A litter basket rests loose on a beach rover and must not shift sideways on rough sand, yet has to lift straight out by hand. One guide stands on each side rail, 40 a year in all. Measured from the rail's centreline and top face, the basket's bottom is 7 mm up and covers the rail to 11.6 mm outward, widening slightly with height. The rail is 30 mm wide and takes an M5 screw on its centreline. A turning tyre begins 31.5 mm outward. The full basket weighs 2.3 kg, and a jolt may throw its whole weight, 23 N, against one guide. It works in sun and salt air.

Only 7 mm is free under the basket, and the screw's head must fit there too. The foot is 4 mm thick; with a button head of 2.75 mm it ends just below the basket.

At the rail's outer edge a finger rises to 13 mm, so it overlaps the basket's side by 6 mm. Its inner face is 12.4 mm out, which leaves the basket 0.6 to 0.8 mm of play. The top slopes away to lead the basket in. The finger ends flush with the rail, well clear of the tyre.

The finger is 2.6 mm thick and 16 mm wide. A 23 N jolt 5 mm above the sloped root gives 23 x 5 / 18 = 6 MPa. I print the guide in ASA on its side, so this bending runs along the layers and can't split them.

The model, in CadQuery:

```python
"""Basket guide."""

import cadquery as cq

PROFILE = 30
FRAME_W = 270
SIDE_X = FRAME_W / 2
SLOT_X = (FRAME_W - PROFILE) / 2
M5 = 5.5
SEAT_T = 7
SEAT_DEEP = 3
GUIDE_L = 16
GUIDE_H = 13

edge, low = SIDE_X - SLOT_X, SEAT_T - SEAT_DEEP
section = [
    (-8, 0),
    (edge, 0),
    (edge, GUIDE_H),
    (edge - 1.6, GUIDE_H),
    (edge - 2.6, GUIDE_H - 2),
    (edge - 2.6, low + 2),
    (edge - 4.6, low),
    (-8, low),
]
guide = (
    cq.Workplane("XZ")
    .polyline(section)
    .close()
    .extrude(GUIDE_L / 2, both=True)
    .faces("<Z")
    .workplane(origin=(0, 0, 0))
    .hole(M5)
)

result = guide
```
